The roof of a boring machine's column also ties the column to two steel uprights beside it, which guide a climbing cabin and pull outward on the roof with 2.2 kN each. Measured from the roof's right side and front, the uprights' centres lie 60 mm in and 173 and 1,175 mm back, the column's box begins 1,200 mm in and reaches from 255 to 1,595 mm back, a terminal box hangs at the rear right, and a motor that needs air and cables stands below, 1,040 mm in and 825 mm back. Seven sliding cover sheets, 849 mm wide and centred 560 mm in, rise 28 to 60 mm behind the front to 300 mm above the column's top, the sheet covers below end in a left front corner of radius 100, the front carries a floodlight and two trunnions, and 12 are needed a year.

This part bridges from the column to uprights more than a metre away, and must let a pack of sheets through. At 12 a year a sand casting in grey iron gives the box, its ribs and its openings in one piece; it is then stress relieved, faced and drilled.

It measures 1,800 x 1,675 x 200 mm. A 40 mm floor takes the screws into column, uprights and terminal box. With a 20 mm top and 25 mm ribs it forms nine box-shaped rooms, which resist twisting far better than an open tray. A 320 mm window over each room lets the core out. The column's four M24 screws are reached through the windows, and those at the right through bores of their own.

The sheets pass a slot of 879 x 44 mm, 15 mm wider than they are at each end. It goes right through, because they rise 100 mm above the roof. The 21 mm lip before it holds the threads of the floodlight and of the right trunnion. That trunnion's 30 mm hole runs out into the slot, but its 20 mm stud ends 1 mm short of it. A 260 mm hole in the floor serves the motor, and the left corner follows the covers' radius.

The cap weighs about 1.6 t, and its two trunnions cannot lift it level, as both sit at the front. Its top therefore has four M24 threads for eye bolts, 50 mm deep, round the centre of gravity. They stand where the ribs cross, with about 14 mm of iron round each. The centre of gravity lies 55 mm to the left of their middle and 56 mm before it, so the sling needs four adjustable legs to hang the cap level. If two opposite eye bolts bear it all, one of them gets 1.0 t. At 45 degrees an M24 eye bolt to DIN 580 may bear 1.29 t, an M20 only 0.86 t.

The part in FreeCAD (millimetres):

```python
"""Column cap.

x runs to the right and y to the back. The roof's right side lies at x = 560, its front at y = -25
and its underside, on the column's top, at z = 6720.
"""

import FreeCAD as App
import Part
from FreeCAD import Vector

Y, Z = Vector(0, 1, 0), Vector(0, 0, 1)

CLEARANCE = {5: 5.5, 6: 6.6, 8: 9, 10: 11, 12: 13.5, 16: 17.5, 20: 22, 24: 26, 30: 33}
HEAD = {5: 8.5, 6: 10, 8: 13, 10: 16, 12: 18, 16: 24, 20: 30, 24: 36, 30: 45}
FLOOR = 1000  # hall floor above the pit's floor
RIB = 25
COLUMN_TOP = FLOOR + 5720
Y_SCREW_AT = (-480, 800)
FRONT_Y, SIDE_X, CAP_LEFT, CAP_REAR, CAP_H, CAP_FLOOR, CORNER_R = -25, 560, -1240, 1650, 200, 40, 100
CAP_BOLTS = 24, [(x, y) for x in (-960, -820) for y in (330, 1365)]
UPRIGHT = (120, 180, 12)
GUIDE_DEPTH = 58
UPRIGHT_Y = (GUIDE_DEPTH + UPRIGHT[1] / 2, 1150)
UPRIGHT_HEAD_BOLTS = 16, [(SIDE_X - UPRIGHT[0] / 2, y) for y in UPRIGHT_Y]
FRONT_COVER_X = (CAP_LEFT, -630)
OPENING = 790
GROOVE_DEPTH = 30
PLATE_W = OPENING + 2 * GROOVE_DEPTH - 1
LAMP_PLACE = Vector(-120, FRONT_Y, COLUMN_TOP + 160)
LAMP_THREAD, LAMP_THREAD_DEPTH = 8, 16
TRUNNIONS, TRUNNION_THREAD = [Vector(x, FRONT_Y, COLUMN_TOP + 75) for x in (-870, 90)], 16
TERMINAL_BOX_BOLTS = 16, [(SIDE_X - 60, y) for y in (1380, 1560)]
EYE_BOLTS, EYE_BOLT_THREAD = [Vector(x, y, COLUMN_TOP + CAP_H) for x in (-612.5, -32.5) for y in (581, 1109)], 24  # where the ribs cross


def about(middle, size):
    return middle - size / 2, middle + size / 2


def block(x, y, z):
    """A box between the limits x, y and z."""
    return Part.makeBox(x[1] - x[0], y[1] - y[0], z[1] - z[0], Vector(x[0], y[0], z[0]))


def rods(d, starts, way, length):
    """A cylinder from each start."""
    return [Part.makeCylinder(d / 2, length, start, way) for start in starts]


def clear(d, places, sink):
    """The clearance holes through the cap's floor, with counterbores sink deep."""
    seats = [Vector(x, y, COLUMN_TOP + CAP_FLOOR) for x, y in places]
    return rods(CLEARANCE[d], seats, -Z, CAP_FLOOR) + rods(HEAD[d] + 2, seats, Z, sink)


def rooms(x, y, z, counts, wall, window):
    """Rooms between ribs; each opens upward through the wall by a round window."""
    wide, high = [(b - a - RIB * (n - 1)) / n for (a, b), n in zip((x, y), counts)]
    cores = []
    for i in range(counts[0]):
        for j in range(counts[1]):
            left, front = x[0] + i * (wide + RIB), y[0] + j * (high + RIB)
            core = block((left, left + wide), (front, front + high), z)
            core = core.makeFillet(20, [e for e in core.Edges if e.BoundBox.ZLength > 1])
            middle = Vector(left + wide / 2, front + high / 2, sum(z) / 2)
            cores += [core] + rods(window, [middle], Z, (z[1] - z[0]) / 2 + wall)
    return cores


top = COLUMN_TOP + CAP_H
cap = block((CAP_LEFT, SIDE_X), (FRONT_Y, CAP_REAR), (COLUMN_TOP, top))
uprights = [e for e in cap.Edges if e.BoundBox.ZLength > 1]
cap = cap.makeFillet(5, [e for e in uprights if e.CenterOfMass.x > 0 or e.CenterOfMass.y > 0])
cap = cap.makeFillet(CORNER_R, [e for e in cap.Edges if e.CenterOfMass.x < CAP_LEFT + 1 and e.CenterOfMass.y < FRONT_Y + 1])

for room in rooms((CAP_LEFT + 60, SIDE_X - 25), (65, CAP_REAR - 25), (COLUMN_TOP + CAP_FLOOR, top - 20), (3, 3), 20, 320):
    cap = cap.cut(room)
cuts = [
    block(about(0, PLATE_W + 30), (-4, 40), (COLUMN_TOP, top)),  # the nested plates rise into this slot
    block(about(FRONT_COVER_X[1], 6), (FRONT_Y, FRONT_Y + 4), (COLUMN_TOP, top)),
]
cuts += rods(260, [Vector(-420, Y_SCREW_AT[1], COLUMN_TOP)], Z, CAP_FLOOR)  # air and cables for the Y motor
for d, places in (CAP_BOLTS, TERMINAL_BOX_BOLTS, UPRIGHT_HEAD_BOLTS):
    cuts += clear(d, places, CAP_H)
cuts += rods(LAMP_THREAD, [LAMP_PLACE + Vector(x, 0, 20) for x in (-45, 45)], Y, LAMP_THREAD_DEPTH)
cuts += rods(TRUNNION_THREAD, TRUNNIONS, Y, 30)
cuts += rods(EYE_BOLT_THREAD, EYE_BOLTS, -Z, 50)
for tool in cuts:
    cap = cap.cut(tool)

result = cap.removeSplitter()
Part.show(result)
```
